Left wall of a crane fork's fixed base; 120 a year, damp store. Coordinates (y, z) run from mid-length and the lower edge, in mm. The right wall stands 12 away; an 8 wide rack runs midway between them, z 74–90.

Outside, at z 79, ten 16 mm cam followers (6 mm studs, 7 plain, 11 long; nuts 3 thick) and ten PTFE blocks guide a 900 long rail that slides 500 each way. The two leading followers carry 1.6 kN.

- Gear axles, 10 mm: (-117.3, 46), (-39.1, 46), (78.6, 46), (196.3, 46), (19.7, 34.3), (137.5, 34.3). Their gears are 64 across the tips, with teeth 9 wide, midway between the walls.
- Pinion bearing, 30 × 7: (-78.2, 18.2). The motor plate must align with it.
- Spacers: y ±245 and ±420, z 46. Feet: y ±420.
- Outside: buffer stop (171.5, 43), 3.5 kN along y; chain tensioner y 302.8; switch bracket y -172; sensor bracket y 0.

The plate is 304, 900 × 87 × 10 mm, sawn and milled, with its fits reamed or bored.

With the rail 500 mm out, it covers only y 50 to 450. I put followers at 130, 150, 285, 420 and 440 mm either side, so five stay engaged, and close pairs share the peaks at both ends.

Each stud has an 8 mm reamed land that holds its whole plain shank. The nut sits in a 2 mm deep seat in the inner face. It stands 1 mm proud and clears the rack by 1 mm. The nut at y -130 also overlaps the teeth of the gear at y -117.3, and clears them by only 0.5 mm.

The pinion bearing is pressed into a 7 mm deep bore, with a 26 mm window behind it. For the motor plate's two dowels I use one hole and one slot: the hole sets the place, the slot only the direction. The buffer stop's dowel holes are 5.05 mm, a slip fit, so both pins enter and share the blow. Countersinks for the M8 spacer screws put their heads 0.5 mm under the face.

CAD program (build123d, mm):

```python
"""Left base plate."""

import math
from build123d import *

LENGTH = 900  # base, middle rail and top alike
STROKE = 500  # working travel of each stage on the one below, either way
SPARE = 20  # past the travel switches, on to the buffers
TRAVEL = STROKE + SPARE
OUT = 100
PITCH = {3: 0.5, 4: 0.7, 5: 0.8, 6: 1, 8: 1.25}
TAP_DRILL = {3: 2.5, 4: 3.3, 5: 4.2, 6: 5, 8: 6.8}
CLEAR = {3: 3.4, 4: 4.5, 5: 5.5, 6: 6.6, 8: 9}
COUNTERSINK = 2.24  # times the thread
HEAD_SUNK = 0.5  # the spacer screws' heads lie so far under the face
CHIP_ROOM = 1.6  # pitches of drilled hole under a blind thread
LEAD_IN = 0.5


def both_ways(*places):
    return sorted(side * p for p in places for side in (-1, 1))


def pair(middle, spacing):
    return [middle - spacing / 2, middle + spacing / 2]


STUD_D = 6
STUD_LAND = 8
NUT_SEAT = 14
ROLLER_Z = 79
ROLLER_Y = both_ways(130, 150, 285, 420, 440)
BLOCK_SCREWS = 20
SHOULDER_M = 3
BLOCK_Y = both_ways(100, 180, 255, 315, 390)
BLOCK_SCREW_Y = [y for middle in BLOCK_Y for y in pair(middle, BLOCK_SCREWS)]
PLATE_T = 10
PLATE_H = 87
FOOT_L = 60
FOOT_Y = both_ways((LENGTH - FOOT_L) / 2)
FOOT_SCREW_SPAN = 40
FOOT_THREAD, DOWEL_D, DOWEL_L, DOWEL_DEEP = 12, 5, 16, 9
SPACER_Z = 46
SPACERS = [(y, SPACER_Z) for y in both_ways(245, 420)]
RAIL_Z = 80
CHANNEL_TOP = 10
SHEAVE_Y = 362
MODULE = 2
RACK_H = 16
RACK_LINE = RAIL_Z + CHANNEL_TOP - RACK_H + MODULE
GEAR_TEETH = 30
PINION_TEETH = 18
ROW_ANGLE = 54.57  # from upright, pinion to rack gear: all rack gears then meet the rack in phase
ROW_CENTRES = MODULE * (GEAR_TEETH + PINION_TEETH) / 2
ROW_STEP = ROW_CENTRES * math.sin(math.radians(ROW_ANGLE))
GEAR_Z = RACK_LINE - MODULE * GEAR_TEETH / 2
PINION_Z = GEAR_Z - ROW_CENTRES * math.cos(math.radians(ROW_ANGLE))
IDLER_ANGLE = 78.8  # likewise, for idlers of the rack gears' own size
IDLER_STEP = MODULE * GEAR_TEETH * math.sin(math.radians(IDLER_ANGLE))
IDLER_Z = GEAR_Z - MODULE * GEAR_TEETH * math.cos(math.radians(IDLER_ANGLE))
RACK_GEARS = [(-3 * ROW_STEP, GEAR_Z)] + [(k * IDLER_STEP - ROW_STEP, GEAR_Z) for k in (0, 2, 4)]
IDLERS = [(k * IDLER_STEP - ROW_STEP, IDLER_Z) for k in (1, 3)]
DRIVE_Y = -2 * ROW_STEP
BEARING = JOURNAL_D, BEARING_D, BEARING_W = 17, 30, 7  # 6903: static rating 2.55 kN, against 2 kN when the limiter slips
BEARING_WINDOW = 26
AXLE_D = 10
PRESS_FIT = 0.01
DOWEL_PLAY, DOWEL_RUN = 0.05, 1  # across and along the slot for the second dowel of the rack and of the motor plate
MOTOR_PLATE_T = 10
CASE_SCREWS = [(-22, 8), (22, 8), (15, 36), (-15, 36)]
CASE_DOWELS, CASE_DOWEL_DEEP = [(y, 9) for y in both_ways(36)], DOWEL_L - MOTOR_PLATE_T + 1
TETHER_SCREWS = 46
LINK = 9.525
LINKS = 147
CHAIN_R = 16.6  # pins round the sheave
TOP_PIN_Y = 322
WRAP = math.pi / (2 * math.asin(LINK / 2 / CHAIN_R))  # links round the sheave
UPPER_RUN = TOP_PIN_Y + OUT + SHEAVE_Y
BASE_PIN_Y = (LINKS - WRAP) * LINK - UPPER_RUN - SHEAVE_Y + OUT
TENSION_Z = 37
TENSION_SCREW_Y = [-4, 40]
BUFFER_FREE = 40
BUFFER_L = BUFFER_FREE - 0.5  # as fitted
BUFFER_Z = 43
STRIKER_T = 6
RAIL_STOP_L = 26
RAIL_STOP_Y = 425
BASE_STOP_L = 36
BASE_STOP_SCREWS, BASE_STOP_DOWELS = [(y, -11) for y in pair(0, 22)], [(y, 3) for y in pair(0, 24)]
BASE_STOP_HOLE = DOWEL_D + DOWEL_PLAY  # in the base plate: a slip fit, so that both dowels go in and share the blow
BASE_STOP_Y = TRAVEL - RAIL_STOP_Y + STRIKER_T + BUFFER_L + (RAIL_STOP_L + BASE_STOP_L) / 2
LEG_SCREW_Z = 41
SWITCH_BRACKET_Y = -172
SWITCH_SCREWS = 26
SENSOR_SCREWS = 20
PANEL_Y = 290
PANEL_Z = 8
PANEL_SCREWS = [(-26, z) for z in (4, 30)]
CABLE_D = 4
LOOM_D = 16  # five cables side by side
CLIP_Y = [-145, -10]
LOOM_Y = [120, 212]
CLIP_Z = 10
CLIP_EAR = 8
CLIP_SCREWS = [(y, CLIP_Z + d / 2 + CLIP_EAR) for d, ys in ((CABLE_D, CLIP_Y), (LOOM_D, LOOM_Y)) for y in ys]
EARTH_AT = (232, 33)


def on(face, level, points):
    """Places on a face that looks along "+X", "-Z" and so on; the points give the other two coordinates in x, y, z order."""
    k = "XYZ".index(face[1])
    normal = [0, 0, 0]
    normal[k] = int(face[0] + "1")
    along = (1, 0, 0) if k == 1 else (0, 1, 0)
    return [Plane((*p[:k], level, *p[k:]), x_dir=along, z_dir=tuple(normal)).location for p in points]


def outward(side):
    return "+X" if side > 0 else "-X"


def block(x, y, z, mode=Mode.ADD):
    """A block between two values on each axis."""
    with Locations((sum(x) / 2, sum(y) / 2, sum(z) / 2)):
        Box(abs(x[1] - x[0]), abs(y[1] - y[0]), abs(z[1] - z[0]), mode=mode)


def drilled(places, d, depth):
    with Locations(places):
        Hole(d / 2, depth)


def seat(places, d, depth, lead=LEAD_IN):
    """A fitting bore with its lead-in."""
    with Locations(places):
        CounterSinkHole(d / 2, d / 2 + lead, depth, 90)


def dowel_slot(face, level, at, d):
    with BuildSketch(Plane(on(face, level, [at])[0])) as slot:
        SlotCenterToCenter(DOWEL_RUN, d + DOWEL_PLAY)
    return slot.sketch


def hole_and_slot(face, level, points, d, depth):
    """For two dowels in line along the fork: the hole sets the place, and the slot only the direction."""
    hole, slot = points
    seat(on(face, level, [hole]), d, depth)
    extrude(dowel_slot(face, level, slot, d), amount=-depth, mode=Mode.SUBTRACT)
    extrude(dowel_slot(face, level, slot, d + 2 * LEAD_IN), amount=-LEAD_IN, taper=45, mode=Mode.SUBTRACT)


def tapped(places, m, depth, blind=False):
    drilled(places, m, depth)
    if blind:
        drilled(places, TAP_DRILL[m], depth + CHIP_ROOM * PITCH[m])


def countersunk(places, m, depth, under=0):
    with Locations(places):
        CounterSinkHole(CLEAR[m] / 2, COUNTERSINK * m / 2 + under, depth, 90)


def roller_row(face, level, z, thickness):
    """Stud holes with their nut seats, and the guide blocks' threads, from the face that the nuts lie in."""
    with Locations(on(face, level, [(y, z) for y in ROLLER_Y])):
        CounterBoreHole(STUD_D / 2, NUT_SEAT / 2, thickness - STUD_LAND, thickness)
    tapped(on(face, level, [(y, z) for y in BLOCK_SCREW_Y]), SHOULDER_M, thickness)


def under_base_stop(side, points):
    return [(-side * (BASE_STOP_Y + y), BUFFER_Z + z) for y, z in points]


def plate_threads(side):
    """Tapped holes through a base plate by size, besides those of the guide blocks. Side -1 is the drive's."""
    threads = {5: under_base_stop(side, BASE_STOP_SCREWS) + [(-side * y, LEG_SCREW_Z) for y in pair(SWITCH_BRACKET_Y, SWITCH_SCREWS)],
               6: [(-side * (BASE_PIN_Y + y), TENSION_Z) for y in TENSION_SCREW_Y]}
    if side < 0:
        threads[5] += [(y, LEG_SCREW_Z) for y in pair(0, SENSOR_SCREWS)]
        threads[6] += [(DRIVE_Y + y, z) for y, z in CASE_SCREWS]
    else:
        threads[5] += [(PANEL_Y + y, PANEL_Z + z) for y, z in PANEL_SCREWS] + CLIP_SCREWS + [EARTH_AT]
        threads[3] = [(y, PINION_Z) for y in pair(DRIVE_Y, TETHER_SCREWS)]
        threads[8] = SPACERS
    return threads


side = -1

inner = outward(-side)
with BuildPart() as plate:
    block((0, side * PLATE_T), pair(0, LENGTH), (0, PLATE_H))
    roller_row(inner, 0, ROLLER_Z, PLATE_T)
    seat(on(inner, 0, RACK_GEARS + IDLERS), AXLE_D, PLATE_T)
    seat(on(inner, 0, [(DRIVE_Y, PINION_Z)]), BEARING_D - PRESS_FIT, BEARING_W)
    drilled(on(inner, 0, [(DRIVE_Y, PINION_Z)]), BEARING_WINDOW, PLATE_T)
    drilled(on(inner, 0, under_base_stop(side, BASE_STOP_DOWELS)), BASE_STOP_HOLE, PLATE_T)
    for m, points in plate_threads(side).items():
        tapped(on(inner, 0, points), m, PLATE_T)
    if side < 0:
        countersunk(on("-X", -PLATE_T, SPACERS), 8, PLATE_T, HEAD_SUNK)
        hole_and_slot("-X", -PLATE_T, [(DRIVE_Y + y, z) for y, z in CASE_DOWELS], DOWEL_D, CASE_DOWEL_DEEP)
    middle = side * PLATE_T / 2
    tapped(on("-Z", 0, [(middle, y) for foot in FOOT_Y for y in pair(foot, FOOT_SCREW_SPAN)]), 5, FOOT_THREAD, blind=True)
    seat(on("-Z", 0, [(middle, y) for y in FOOT_Y]), DOWEL_D, DOWEL_DEEP + 1)

result = plate.part
```
